A driverless cart carries a 280 kg battery on its 6 mm mild steel floor. We need the piece that the battery's hold-down screws bite into.

- The floor has four 11 mm holes, at ±570 and ±250 mm from the battery's centre. One piece serves each hole.
- The battery's foot on top of the floor is 4 mm thick. The screw is M10 x 25 and goes in from above.
- Nobody can reach under the floor with a spanner once the cart is built.
- Allow for the battery's own weight pulling in any direction, about 0.7 kN per screw.
- There is 50 mm of free height under the floor and nothing else within 80 mm of a hole.
- The underside sees dust and some wet from floor cleaning.
- 80 pieces a year.

The screw has to be worked from above only, so the thread must be fixed to the floor. Tapping the floor itself would give 6 mm of thread, little more than half the screw's diameter. I weld a separate pad underneath instead.

It is 12 mm thick, which gives 1.2 diameters of thread. The M10 x 25 screw passes 4 mm of foot and 6 mm of floor and has 15 mm left, so it fills the whole thread. At 60 x 60 mm there is room for a weld all round, well away from the thread, and 0.7 kN is a light load for it. The corners are rounded to 6 mm.

Mild steel S235 welds readily to the floor. The blank is laser-cut. The hole is drilled and tapped through the floor's own hole after welding, so the two line up whatever the weld does. The pad is painted with the frame.

The part in CadQuery (millimetres):

```python
"""Battery pad."""

import cadquery as cq

BATTERY_PAD_W = 60
BATTERY_PAD_T = 12

result = (
    cq.Workplane("XY")
    .box(BATTERY_PAD_W, BATTERY_PAD_W, BATTERY_PAD_T, centered=(True, True, False))
    .edges("|Z")
    .fillet(6)
    .faces(">Z")
    .workplane(origin=(0, 0, BATTERY_PAD_T))
    .hole(10)
)
```
